A round signal cable leaves a motor's plastic rear cover, and this piece must keep water out around it (IP55) and hold the cable against small tugs.

- Cable: 6.5 mm across, with a smooth jacket.
- Seat: a round hole 9 mm across and 10 deep, measured from its floor outward. The floor has a 7 mm hole for the cable.
- The first 1.3 mm of the seat is a whole hole in the cover's wall. Beyond that it consists of two halves; the second is screwed on last and ends 6 mm from the floor, leaving the rest open on that side.
- The piece is pushed in along the cable before the halves close.
- It should not stand out of the seat.
- Oil mist, 0 to 40 °C outside, warmer within.
- 30,000 a year, and it must allow the cable to be changed.

Oil mist decides for nitrile rubber, compression moulded as a plain sleeve.

Its bore is the cable's own 6.5 mm, so it slides on easily and all sealing pressure comes from the seat. Free, it is 9.6 mm across in a 9 mm seat. The 1.55 mm wall is thus pressed to 1.25, about a fifth, enough to seal on both cable and plastic without forcing the halves apart.

Two places share the work. The foot is pushed into the whole hole in the cover's wall and seals there, where no seam crosses. The next 4.5 mm is squeezed as the halves close, and grips the cable.

The length of 7.5 mm leaves room for the squeeze. Rubber keeps its volume, so where its section is pressed from 39.2 to 30.4 mm² it grows 29% longer. A sleeve of 9.5 mm would stay 0.5 below the seat's mouth only until it is squeezed: the first 6 mm of the seat would then hold only 4.7 mm of it, and the other 4.8 would find 4 mm of seat left, so it would stand out by about 0.8 mm or more. One of 7.5 mm comes to 9.7 even if squeezed from end to end, and stays inside. The 0.3 mm chamfers on both outer edges start the foot into the tight hole, and make the sleeve the same either way round. Nothing is glued, so it comes off with the cable.

The model, in build123d:

```python
"""Cable grommet. Drawn free: its foot seals in the cover's wall, and boss and clamp squeeze the rest onto the cable."""

from build123d import *

CABLE_D = 6.5
GROMMET_D = 9
GROMMET_L = 7.5  # squeezed, it grows to 9.7 at most, in a seat 10 deep
GROMMET_SQUEEZE = 0.3
GROMMET_EDGE = 0.3


def outline(corners, plane=Plane.XY):
    """A closed outline through corners (x, y), or (x, y, radius) where it is rounded."""
    with BuildSketch() as sketch:
        Polygon(*[c[:2] for c in corners], align=None)
        for x, y, radius in (c for c in corners if len(c) == 3):
            fillet(sketch.vertices().sort_by_distance((x, y, 0))[0], radius)
    return plane * sketch.sketch


def section(corners):
    """Half a section (r, z), for revolving about z."""
    return outline(corners, Plane.XZ)


r = GROMMET_D / 2 + GROMMET_SQUEEZE
with BuildPart() as grommet:
    revolve(section([(CABLE_D / 2, 0), (r - GROMMET_EDGE, 0), (r, GROMMET_EDGE), (r, GROMMET_L - GROMMET_EDGE), (r - GROMMET_EDGE, GROMMET_L),
                     (CABLE_D / 2, GROMMET_L)]), Axis.Z)

result = grommet.part
```
